A sheet guard encloses the table gear of a welding positioner, and its wall needs a foot that holds it to the flat steel face it stands on. The gear ring is 876 mm across its teeth. Its pinion is 156 mm across, with its axis 504 mm from the ring's.

The guard's wall is 2 mm thick. Its inner surface follows a 455 mm radius round the ring's axis and a 95 mm radius round the pinion's, joined by straight tangents. The nearest edge of the steel face is 530 mm from the ring's axis and 189 mm from the pinion's. The guard keeps out spatter and fingers and carries no other load, but it has to come off in one piece for work on the gear. 40 a year.

The foot is a closed frame in the shape of the wall, cut by laser from 3 mm S235 sheet and welded to the wall's lower edge. Being flat and in one piece, it also holds the rolled 2 mm wall to its outline during welding.

It reaches 5 mm inside the wall's inner surface and 27 mm outside. The inner edge still clears the teeth by 12 mm, at the ring and at the pinion. Round the ring the outer edge lies at 482 mm from the ring's axis, well inside the 530 available. Round the pinion it lies at 122 mm from the pinion's axis, inside the 189 available there.

So that the guard can be taken off, the frame is screwed down, not welded. Seven 7 mm holes take M6 screws: six round the ring and one beyond the pinion. They sit 15 mm out from the wall's inner surface, which leaves about 8 mm between screw head and wall.

The model, in CadQuery:

```python
"""Guard flange."""

import math
import cadquery as cq

MODULE = 6
RING_TEETH = 144
PINION_TEETH = 24
CENTRES = MODULE * (RING_TEETH + PINION_TEETH) / 2
GUARD_R = 455
GUARD_NOSE_R = 95
GUARD_FLANGE_T = 3
GUARD_FLANGE = (-5, 27)


def polar(r, angle, centre=(0, 0)):
    return centre[0] + r * math.cos(math.radians(angle)), centre[1] + r * math.sin(math.radians(angle))


GUARD_LEAN = math.degrees(math.acos((GUARD_R - GUARD_NOSE_R) / CENTRES))  # where the straight flanks leave the arcs
GUARD_HOLES = [polar(GUARD_R + 15, a) for a in range(50, 311, 52)] + [(CENTRES + GUARD_NOSE_R + 15, 0)]


def guard_outline(grow):
    """Round the ring gear and the pinion, which lies on +x."""
    big, small = GUARD_R + grow, GUARD_NOSE_R + grow
    return (
        cq.Workplane("XY")
        .moveTo(*polar(big, GUARD_LEAN))
        .threePointArc((-big, 0), polar(big, -GUARD_LEAN))
        .lineTo(*polar(small, -GUARD_LEAN, (CENTRES, 0)))
        .threePointArc((CENTRES + small, 0), polar(small, GUARD_LEAN, (CENTRES, 0)))
        .close()
    )


result = (
    guard_outline(GUARD_FLANGE[1])
    .extrude(GUARD_FLANGE_T)
    .cut(guard_outline(GUARD_FLANGE[0]).extrude(GUARD_FLANGE_T))
    .cut(cq.Workplane("XY").pushPoints(GUARD_HOLES).circle(7 / 2).extrude(GUARD_FLANGE_T))
)
```
